This bar is where 32 tendon sheaths begin in a robot hand's forearm; 120 a year. Datum: the ledges it rests on, z = 0, and the forearm's centre.

Below it, sixteen spools of 3.85 pitch radius stand at x = ±9.75 and ±24.75, z = -33.5, -54, -74.5 and -95. Two bare lines rise from each and must enter within 10 degrees of their holes.

Sixteen opening sheaths sit on M4 x 0.5 hollow screws, 16 mm long under the head, which stand 7 mm proud when first set and up to 12 after service. Sixteen closing sheaths end in ferrules, 2.4 x 4.5, on springs 2.4 across and 6.5 long when seated. A collar on each ferrule, 3 across, then bears on the bar's top face. Each sheath presses down with up to 223 N.

The ledges start at y = ±6.8. Frame rails pass at x = ±24.7 to ±29.3, from y = ±5.2 outward. Lands on them, from y = ±2, lie below z = 0 and above z = 4.55. Covers leave about 76 x 67 mm.

Thirty-two holes in one row would not fit, so I use three: closing lines down the middle, opening screws 4.3 mm before and behind. Spread along x, each line runs nearly straight from its spool.

The two kinds need different depths. The screws want thread, and a 4.5 mm flange gives nine pitches. A screw that stands 12 mm proud has 16 - 12 = 4 mm left in it, less a 0.3 chamfer: still seven full pitches. The closing ferrules and springs need 4.5 + 6.5 = 11 mm, so a keel 3.9 wide runs under the middle row and makes 12 mm there. That leaves a 1 mm floor under each spring, with a 1.05 hole for the line. The screws reach below the flange and pass the keel by 0.35 mm.

The flange is 16.6 deep and rests 1.5 mm on each ledge, so the sheaths themselves press it home. Notches let the rails by, and flange and keel fit between the lands with 0.05 mm of play. No screws are needed. I mill it from 7075, for the fine threads and the keel's 0.7 mm walls beside the 2.55 bores.

The model, in build123d:

```python
"""Sheath bar. The ledges lie at z = 149.5 here, not at 0. The sheaths press it onto them. The rails pass its notches, and their lands shut it in by flange and keel."""

from build123d import *

CORNER = 1.3
TENDON_HOLE = 1.05
FERRULE_L = 4.5
TRAY_Y = (5.2, 9.3)
TRAY_CORNER = 1.6
RAIL_X = (24.7, 29.3)
REAR, MID, FRONT = -4.3, 0, 4.3  # y of its rows: closing tendons on plain seats in the middle, opening tendons on tensioners behind and before them
SHEATH_STARTS = [  # for each drive of the two left columns: x and row of its opening tendon, x of its closing one; each runs straight, within 10 degrees of its hole
    (-20, REAR, -28), (-34, FRONT, -14.7), (-34.5, REAR, -11.1), (-13, REAR, -35), (-12, FRONT, -6.5), (-19.5, FRONT, -2), (3, REAR, -18.3), (4.5, FRONT, -21.9)]
SHEATH_STARTS += [tuple(-v for v in start) for start in SHEATH_STARTS[4:] + SHEATH_STARTS[:4]]
SHEATH_BAR_X, SHEATH_BAR_Y, SHEATH_BAR_Z = 37.5, 8.3, (149.5, 154)
KEEL_Y = 2
KEEL_Z = 142
BAR_PLAY = 0.05
TENSIONER_D = 4
SPRINGS = {"Tension spring": (0.48, 14, 12.3, 9.2), "Slack spring": (0.4, 11, 8.3, 6.5)}
SPRING_BORE = 2.55  # a seated spring at the top of its tolerance stays free in it
UP = (Align.CENTER, Align.CENTER, Align.MIN)
CUT = Mode.SUBTRACT
Z = Vector(0, 0, 1)
SIDES = (-1, 1)


def patch(u, v, radius=0, mode=Mode.ADD):
    """A rectangle over the spans u and v, in the open sketch."""
    with Locations((sum(u) / 2, sum(v) / 2)):
        size = abs(u[1] - u[0]), abs(v[1] - v[0])
        return RectangleRounded(*size, radius, mode=mode) if radius else Rectangle(*size, mode=mode)


def block(x, y, z, mode=Mode.ADD):
    with Locations((sum(x) / 2, sum(y) / 2, sum(z) / 2)):
        Box(*(abs(b - a) for a, b in (x, y, z)), mode=mode)


def hole(at, along, d, depth, lead=0):
    """A hole from a point on a face, with a 45 degree lead-in or countersink."""
    with Locations(Plane(at, z_dir=along)):
        Cylinder(d / 2, depth, align=UP, mode=CUT)
        if lead:
            Cone(d / 2 + lead, d / 2, lead, align=UP, mode=CUT)


def spring_room(at, length, kind):
    """A bore in which a ferrule slides on its spring, and the way of the tendon under it. The sheath's liner runs on through both."""
    hole(at, -Z, SPRING_BORE, FERRULE_L + SPRINGS[kind][-1])
    hole(Vector(at) - Z * length, Z, TENDON_HOLE, length, 0.2)


low, high = SHEATH_BAR_Z
with BuildPart() as bar:
    with BuildSketch(Plane.XY.offset(low)):
        RectangleRounded(2 * SHEATH_BAR_X, 2 * SHEATH_BAR_Y, 3)
        for way in SIDES:
            for side in SIDES:
                patch((way * (RAIL_X[0] - TRAY_CORNER), way * (RAIL_X[1] + BAR_PLAY)), (side * (TRAY_Y[0] - CORNER), side * 2 * SHEATH_BAR_Y), CORNER, CUT)
    extrude(amount=high - low)
    block((-SHEATH_BAR_X, SHEATH_BAR_X), (BAR_PLAY - KEEL_Y, KEEL_Y - BAR_PLAY), (KEEL_Z, low))
    for opening, row, closing in SHEATH_STARTS:
        hole((opening, row, high), -Z, TENSIONER_D, high - low)
        spring_room((closing, MID, high), high - KEEL_Z, "Slack spring")

result = bar.part
```
